One flap is wanted for two duties in a pool robot: over the filter's inlets, where flow lifts it, and under the floor's drains, where suction shuts it.

- Datum: the line of its two clamp screws, 32 mm to each side of the middle.
- Clamp: a bar 9 mm wide on that line, with collars of 6.3 mm round the screws.
- Inlet window: 86 mm wide, from 7.5 to 29.5 mm off the line. Neighbouring flaps stand 96 mm apart, centre to centre.
- Drain: four openings, each 19 x 21 mm, spread over 85 mm, from 8 to 29 mm off the line.
- Motion: about 60° open at an inlet, 30° at a drain.
- Suction at the drains: up to 0.04 bar.
- Chlorinated water to 36 °C.
- Two of each per robot: 80,000 a year.

Both openings lie at nearly the same distance from the clamp, so one outline covers both and one die makes all 80,000.

The flap bends instead of turning on a hinge. That leaves no pin for grit to jam. I choose EPDM, which stands chlorinated water, 1.5 mm thick. The strongest suction puts only 0.004 x 19 x 21 = 1.6 N on the rubber over each drain opening. How readily the flow lifts it at the inlets is to be tested.

It is 94 mm wide, so it overlaps the wide window by 4 mm at each end and leaves 2 mm to the next flap. It reaches 34 mm from the screw line, 4.5 past the window. Behind the line it runs on for 6.5 mm, so the clamp bar grips rubber over its full width.

Two holes of 6.5 mm pass the clamp's collars.

CAD program (OpenSCAD, mm):

```openscad
// Valve flap. Rubber flap of the intake and of the drains.

$fn = 96;

SIDES = [1, -1];
STRIP_SCREW_X = 32;
VALVE_T = 1.5;
VALVE_HALF = 47;
VALVE_HOLE = 6.5;
eps = 0.01;

module oblong(u0, u1, v0, v1, radius) {
    translate([u0 + radius, v0 + radius])
        offset(r = radius)
            square([u1 - u0 - 2 * radius, v1 - v0 - 2 * radius]);
}

module valve_plan() {
    oblong(-VALVE_HALF, VALVE_HALF, -34, 6.5, 3);
}

difference() {
    linear_extrude(VALVE_T)
        valve_plan();
    for (s = SIDES)
        translate([s * STRIP_SCREW_X, 0, -eps])
            cylinder(d = VALVE_HOLE, h = VALVE_T + 2 * eps);
}
```
